A thigh cuff has to slide up and down on the end of a metal lever, and lock in five heights. Datum: the end of the lever's plastic tip cap, 1.2 mm below the end of the metal, in the plane of the lever's flat rear face; y up, z toward the thigh.

- Lever: 24 mm wide, with a flat of 22.7 mm up to y 97, and M3 threads at y 6.5 and 75.5. A pocket 10 mm wide and 6 deep lies in the middle of the flat from y 11.5 to 70.5; the slider runs on the strips beside it.
- Slider, on the flat: 14 wide, 30 long, 2.4 thick, with a neck 7 wide. Its middle goes from y 26 to 56, and the part must stop it at both ends.
- The cuff's plate passes at z 4.6. Latch buttons begin 11.5 mm from the middle.
- Latch: two teeth, 8.3 to 10.4 mm from the middle, 3 mm long, reaching down to z 2.8. They stand at y 12 at the lowest setting.
- Load: the slider's upper end pulls off the lever with 120 N over its last 10 mm; 40 N act along y.
- Sweat, rain, frost. Needed: 6,000 a year.

The slider runs on the lever itself, so the rail only has to be a hood over it: 21 mm wide and 4.4 thick, 0.2 mm under the moving plate. Slots, stops and ten notches come free in a die casting, and aluminium A380 makes the thin rail stiff enough. It is painted by electrocoat, whose 0.02 mm also covers the room and the notches.

The room inside is 14.4 × 2.6 mm at the lever, with a slot for the neck. Both have 1° of draft, which narrows the slot to 7.25 mm at the face; painted, it leaves the neck 0.2 mm of play. They are 60.3 mm long at the lever and 60.15 mm at the face, so their ends stop the slider after 30 mm. Two lips 1.8 mm thick reach 3.5 mm over the slider. Where the notches leave 6.3 mm of full wall behind the loaded 10 mm of lip, the stress in the lips is 60 × 3.5 × 6/(6.3 × 1.8²) = 62 MPa at most.

The rail as a whole sets the material. It hangs on two screws 69 mm apart, and at the second setting the pull bends it with up to 120 × (37 × 32/69 − 10/8) = 1,910 N mm. At a notch its two sides have 54 mm⁴ together, so they bear up to 1,910 × 2.36/54 = 83 MPa, where the alloy yields at about 160. With its 71,000 MPa the rail bows 120 × 37² × 32²/(3 × 71,000 × 54 × 69) = 0.21 mm at most. Damp glass-filled nylon, of 6,000 MPa, would bow twelve times as far, over 2 mm off the lever. The casting weighs 13 g, twice as much as nylon.

Five notches stand in each edge, 7.5 mm apart from y 12. They are 3.2 mm long, so the teeth drop in easily, and 1.8 deep. They open outward, where the die can form them.

Countersunk screws lie in drilled holes, below the surface, beyond each end of the room. Above y 80 the rail is hollowed by 2.4 mm.

The model, in CadQuery:

```python
"""Cuff rail, a painted aluminium die casting. A hood on the back of the lever's tip: the slider runs under it, the ends of its slot are the stops, and its edges are notched for the latch."""

import cadquery as cq

CUFF_TRAVEL = 30
CUFF_STEPS = 4
DRAFT = 1.5
TIP_LENGTH = 80
RAIL_SPAN = (2, 96)
RAIL_WIDTH = 21
RAIL_THICK = 4.4
RAIL_SCREWS = (6.5, 75.5)
SLIDER_AT = 26
SLIDER_LENGTH = 30
SLIDER_WIDTH = 14
SLIDER_NECK = 7
SLIDER_THICK = 2.4
LATCH_HALF = 10.4
TOOTH_AT, TOOTH_LENGTH, TOOTH_INNER, TOOTH_TIP, TOOTH_PLAY = 12, 3, 8.3, 2.8, 0.2  # the latch's two teeth reach through the plate into the rail's edges


def countersunk(diameter, head, depth):
    """A clearance hole with a 90 degree countersink at z = 0."""
    r, top = diameter / 2, head / 2
    return (
        cq.Workplane("XZ")
        .polyline([(0, 0.5), (top, 0.5), (top, 0), (r, r - top), (r, -depth), (0, -depth)])
        .close()
        .revolve(360, (0, 0, 0), (0, 1, 0))
    )


def drafted(width, y0, y1, r, height, angle=DRAFT):
    """A block with rounded corners, drawn up from z = 0 and narrowing by the draft."""
    sketch = cq.Sketch().rect(width, y1 - y0).vertices().fillet(r).reset()
    return (
        cq.Workplane("XY", origin=(0, (y0 + y1) / 2, 0))
        .placeSketch(sketch)
        .extrude(height, taper=angle)
    )


def rail_room(width, height):
    """The room for the slider or its neck. It narrows away from the lever by the die's draft, and its ends leave the slider's travel free of that."""
    low = SLIDER_AT - SLIDER_LENGTH / 2
    return drafted(width + 0.4, low - 0.1, low + SLIDER_LENGTH + CUFF_TRAVEL + 0.2, 1, height, 1)


def tooth_rooms():
    """The rooms for the latch's teeth, cut down from the rail's top."""
    inner, outer = TOOTH_INNER - TOOTH_PLAY, LATCH_HALF + 2 * TOOTH_PLAY
    # the plane looks down, so its y runs against the rail's
    top = cq.Plane(origin=(0, 0, RAIL_THICK), xDir=(1, 0, 0), normal=(0, 0, -1))
    centres = [
        (side * (inner + outer) / 2, -(TOOTH_AT + k * CUFF_TRAVEL / CUFF_STEPS + TOOTH_PLAY / 2))
        for side in (1, -1)
        for k in range(CUFF_STEPS + 1)
    ]
    return (
        cq.Workplane(top)
        .pushPoints(centres)
        .rect(outer - inner, TOOTH_LENGTH + TOOTH_PLAY)
        .extrude(RAIL_THICK - TOOTH_TIP + TOOTH_PLAY, taper=1)
    )


part = (
    drafted(RAIL_WIDTH, *RAIL_SPAN, 3, RAIL_THICK)
    .cut(rail_room(SLIDER_WIDTH, SLIDER_THICK + 0.2))
    .cut(rail_room(SLIDER_NECK, RAIL_THICK))
    .cut(drafted(RAIL_WIDTH - 4, TIP_LENGTH, RAIL_SPAN[1] - 2, 1, SLIDER_THICK))
    .cut(tooth_rooms())
)
for y in RAIL_SCREWS:
    part = part.cut(countersunk(3.2, 6.8, 5).translate((0, y, RAIL_THICK - 0.3)))

result = part
```
